A robot's upper arm has a slanted access opening at its lower end, and this part closes it and completes the arm's rounded skin. The opening is about 163 mm long and 120 mm wide. Measured from its rounded upper end, along and across, M3 threads lie at 14/0, 70/±52.5 and 140/±39.5 mm. The skin to be continued rises a little over 40 mm above the opening. A soft seal holds the rim 1.25 mm off the arm. Metal sleeves 4.6 mm across take the screw force and reach 1.75 mm above the rim. People may touch or bump the part, coolant is hosed over it, and fitters remove it for repairs. 500 are needed a year.

The skin curves both ways and has to meet the arm all round, so a moulded shell fits better than bent sheet. Impact-modified PBT takes knocks, and at 500 a year a simple two-part tool without slides is enough. That asks for every feature to draw along one direction, so the screw holes and the tongues round them have 1° of draft.

PC-ABS would take the knocks too, but it doesn't stand up to the coolant. Water-mixed coolants are alkaline and many hold amines, which crack it where it is under stress, first round the tight metal sleeves. PBT withstands them at workshop temperatures. The grade is V0 and holds no polycarbonate, as some tough PBT blends do, because that is what the amines attack. PBT shrinks by near 2% where PC-ABS has about 0.6%, so a cavity cut for PC-ABS would leave the cover over 2 mm short. The program draws the finished size, and the toolmaker adds the grade's own shrinkage to the cavity.

The wall is 2.5 mm. The skin meets the rim at a slant and would run out to a feather edge, so it ends in an upright land 0.6 mm high. Each screw sits in a 6.4 mm sunk hole, and its head bears on the metal sleeve instead of on plastic that would creep. Where a hole's centre lies within 6.4 mm of the rim it opens outward, because only a sliver of wall would stand there. At the widest point a pad 16 mm long and 4 mm deep thickens the rim for the gate.

CAD program (CadQuery, mm):

```python
"""Arm foot cover. A moulded dome on a link's outer corner; its rim lies on z = 0."""
# Impact-modified PBT V0 without polycarbonate; drawn at its finished size, so the cavity is cut larger by the shrinkage, near 2%

import math
import cadquery as cq

UPPER_ARM = 330  # J2 to J3
ARM_SEAM = -90  # y of the J2 and J3 faces
SEAM_GAP = 1  # between the two links there
COVER_WALL = 2.5
COVER_SEAT = 1.75  # under a cover screw's head
COVER_LIP = 0.6  # a cover's skin ends in an upright land of this height, where it would run out to a feather
GATE_PAD = (16, 4)
COVER_GAP = 1.25
COVER_SINK = 6.4
LUG = 9.5
LIMITER = 4.6

X, Y, Z = cq.Vector(1, 0, 0), cq.Vector(0, 1, 0), cq.Vector(0, 0, 1)

ARM_ROWS = (
    (ARM_SEAM - SEAM_GAP, 62, ARM_SEAM - SEAM_GAP, -62, 62, 0.5),
    (-96, 62.5, -130, -62, 62, 0.5),
    (-100, 64.5, -171, -56, 62, 0.53),
    (-103, 69, -202, -25, 62, 0.55),
    (-105, 80, -212, 30, 60, 0.52),
    (-106, 108, -208, 95, 55, 0.5),
    (-106, 160, -203, 160, 52.5, 0.5),
    (-107, 220, -205, 228, 52.5, 0.5),
    (-108, 252, -213, 295, 52.5, 0.51),
    (-108, 265, -221, 360, 52.5, 0.58),
    (-107, 272, -208, 406, 52.5, 0.65),
    (-104, 275.5, -172, 423.5, 52.5, 0.66),
    (-99, 277, -130, 411, 52.5, 0.45),
    (ARM_SEAM - SEAM_GAP, UPPER_ARM - 52.5, ARM_SEAM - SEAM_GAP, UPPER_ARM + 52.5, 52.5, 0.5),
)
SEAM_TIP = (-208, 84)  # where the slanted cut leaves the skin
SEAM_ANGLE = 207  # of its normal
SCREWS = ((14, 0), (70, 52.5), (140, 39.5))  # along the cut and across it, on both sides
DRAFT = 1


def faired(rows):
    """Rows at even steps on a cubic spline through the given ones."""
    steps = [math.dist(a[:2], b[:2]) / 2 + math.dist(a[2:4], b[2:4]) for a, b in zip(rows, rows[1:])]
    rates = [[(v - u) / h for u, v in zip(a, b)] for a, b, h in zip(rows, rows[1:], steps)]
    slopes = [rates[0], *rates]
    for _ in range(20):
        for k, (g, h) in enumerate(zip(steps, steps[1:]), 1):
            slopes[k] = [(3 * (h * p + g * q) - h * a - g * b) / (2 * (g + h)) for p, q, a, b in zip(rates[k - 1], rates[k], slopes[k - 1], slopes[k + 1])]
    out, count = [], 2 * len(rows)
    for i in range(count):
        s, k = i * sum(steps) / (count - 1), 0
        while k < len(steps) - 1 and s > steps[k]:
            s, k = s - steps[k], k + 1
        t, h = s / steps[k], steps[k]
        out.append([(1 + 2 * t) * (1 - t) ** 2 * a + t * (1 - t) ** 2 * h * p + t * t * (3 - 2 * t) * b + t * t * (t - 1) * h * q for a, b, p, q in zip(rows[k], rows[k + 1], slopes[k], slopes[k + 1])])
    return out


def oval(inner, outer, widest, half):
    """A link's section: two half ellipses that meet where it is widest."""
    edges, step = [], math.pi / 8
    for tip, way in ((inner, 1), (outer, -1)):
        points = [widest + (tip - widest) * math.sin(k * step) + Z * (way * half * math.cos(k * step)) for k in range(9)]
        edges.append(cq.Edge.makeSpline(points, tangents=[(tip - widest) * step, (widest - tip) * step], parameters=[float(k) for k in range(9)], scale=False))
    return cq.Wire.assembleEdges(edges)


def flowing(rows, wall=0):
    """A link's outer body or, with a wall, the room inside it."""
    rows, sections = faired(rows), []
    for k, row in enumerate(rows):
        before, after = rows[max(k - 1, 0)], rows[min(k + 1, len(rows) - 1)]
        inner, outer = cq.Vector(row[0], row[1]), cq.Vector(row[2], row[3])
        across = (outer - inner).normalized()
        widest, tips = inner + (outer - inner) * row[5], []
        for point, i, inward in ((inner, 0, across), (outer, 2, across * -1)):
            along = cq.Vector(after[i] - before[i], after[i + 1] - before[i + 1])
            normal = along.cross(Z).normalized()
            lean = normal.dot(inward)
            shift = inward * (1 / abs(lean)) if k in (0, len(rows) - 1) else normal * math.copysign(1, lean)
            tips.append(point + shift * wall)
        span = tips[1] - tips[0]
        sections.append(oval(*tips, tips[0] + span * ((widest - tips[0]).dot(span) / span.dot(span)), row[4] - wall))
    return cq.Solid.makeLoft(sections)


def cap(wall=0, low=0):
    """What the seam cuts off a link, in the cover's own frame."""
    angle = math.radians(SEAM_ANGLE)
    normal = X * math.cos(angle) + Y * math.sin(angle)
    along = Y * math.cos(angle) - X * math.sin(angle)
    plane = cq.Plane(cq.Vector(*SEAM_TIP) + normal * COVER_GAP, along, normal)
    slab = cq.Solid.makeBox(900, 900, 200 - low, cq.Vector(-450, -450, low))
    return cq.Workplane(obj=flowing(ARM_ROWS, wall).moved(cq.Location(plane).inverse)).intersect(slab)


def to_rim(edge, spot):
    """The shortest way from a spot to a cover's edge."""
    def way(at):
        return edge.positionAt(at % 1) - spot

    step = 1 / 96
    nearest = min((k * step for k in range(96)), key=lambda at: way(at).Length)
    while step > 1e-8:
        nearest = min((nearest, nearest - step, nearest + step), key=lambda at: way(at).Length)
        step /= 2
    return way(nearest)


def slot(start, way, width, z):
    """A slot whose round ends are centred on the two ends of the way."""
    plane = cq.Plane(start + way * 0.5 + Z * z, way, Z)
    return cq.Workplane(plane).slot2D(way.Length + width, width)


# Points round the cover's edge
rim_wire = cap().faces("<Z").val().outerWire()
rim = [rim_wire.positionAt(k / 48) for k in range(48)]
edge = cq.Edge.makeSpline(rim, periodic=True)

spots = sorted({(along, side * across) for along, across in SCREWS for side in (1, -1)})
ways = [(cq.Vector(*spot), to_rim(edge, cq.Vector(*spot))) for spot in spots]

# A cover's outside, with its sunk screw holes
dome = cap(low=COVER_LIP)
foot = dome.faces("<Z").val()
dome = dome.union(cq.Solid.extrudeLinear(foot, Z * -COVER_LIP))
for spot, way in ways:
    if way.Length < COVER_SINK:  # it opens outward, where only a sliver of wall would stand
        sink = slot(spot, way, COVER_SINK, COVER_SEAT)
    else:
        sink = cq.Workplane("XY", origin=(spot.x, spot.y, COVER_SEAT)).circle(COVER_SINK / 2)
    dome = dome.cut(sink.extrude(40, taper=-DRAFT))
dome = dome.cut(cq.Workplane("XY").pushPoints(spots).circle(LIMITER / 2).extrude(COVER_SEAT))

# A round-ended tongue from the cover's edge to each of its screws
hollow = cap(COVER_WALL)
for spot, way in ways:
    tongue = slot(spot, way.normalized() * (way.Length + 4), LUG, -1)
    hollow = hollow.cut(tongue.extrude(45, taper=-DRAFT))

# The gate's pad, on the cover's rim, where it is widest
gate = (max(rim, key=lambda point: point.y).x, foot.BoundingBox().ymax, -1)
pad = cq.Workplane("XY", origin=gate).slot2D(GATE_PAD[0], 2 * GATE_PAD[1]).extrude(45, taper=-DRAFT)
hollow = hollow.cut(pad)

result = dome.cut(hollow)
```
